- Closes the service opening in the back of a sealed sensor box.
- Datum: middle of the opening, which is 440 wide and 220 high.
- The frame is 12 mm aluminium and can be tapped. A 2 mm sealing cord lies in its face, along a rounded rectangle of 452 x 232, in a groove 2.5 wide and 1.55 deep.
- A breather valve, 22 across flats, stands at 256 to one side and 95 up. A smaller valve stands opposite.
- Inside pressure differs by up to 3.5 kPa, both ways.
- Rain, salt air and sun; IP65; -20 to +55 C.
- Opened for service a few times a year.
- 40 a year.

The frame already holds the cord, so the cover can be a flat sheet: 5052, 3 mm, laser-cut and painted. No bends or milling are needed.

It measures 480 x 260. The breather's hexagon begins 243 from the middle, so the edge at 240 just clears it. Sixteen M4 screws stand outside the cord, at most 90 apart, to keep it pressed between them.

3.5 kPa on the 452 x 232 inside the cord makes 367 N, or 23 N a screw. The sheet bows about 0.7 mm in its middle, at roughly 14 MPa, which does no harm because nothing bears on it there. The corners have 8 mm radii. The holes are 4.5, for free alignment.

The model, in CadQuery:

```python
"""Hatch cover. The middle of the opening is at x = 0, y = 5, with y up; the cover lies on the frame at z = 0, and z points outward."""

import cadquery as cq

CLEAR = {3: 3.4, 4: 4.5, 5: 5.5, 6: 6.6, 8: 9.0, 10: 11.0}  # ISO 273 medium


def four(*points):
    """Each point in all four quadrants."""
    return [(sx * x, sy * y) for x, y in points for sx in (1, -1) for sy in (1, -1)]


HEAD_BOTTOM = -143
HEAD_TOP = 153
HATCH_COVER = (480, 260, 3)
HATCH_Y = (HEAD_TOP + HEAD_BOTTOM) / 2
HATCH_SCREWS = [(x, y + HATCH_Y) for x, y in four((45, 124), (135, 124), (225, 124), (234, 45))]

cover = (
    cq.Workplane("XY", origin=(0, HATCH_Y, 0))
    .box(*HATCH_COVER, centered=(True, True, False))
    .edges("|Z")
    .fillet(8)
    .faces(">Z")
    .workplane(origin=(0, 0, 0))
    .pushPoints(HATCH_SCREWS)
    .hole(CLEAR[4])
)

result = cover
```
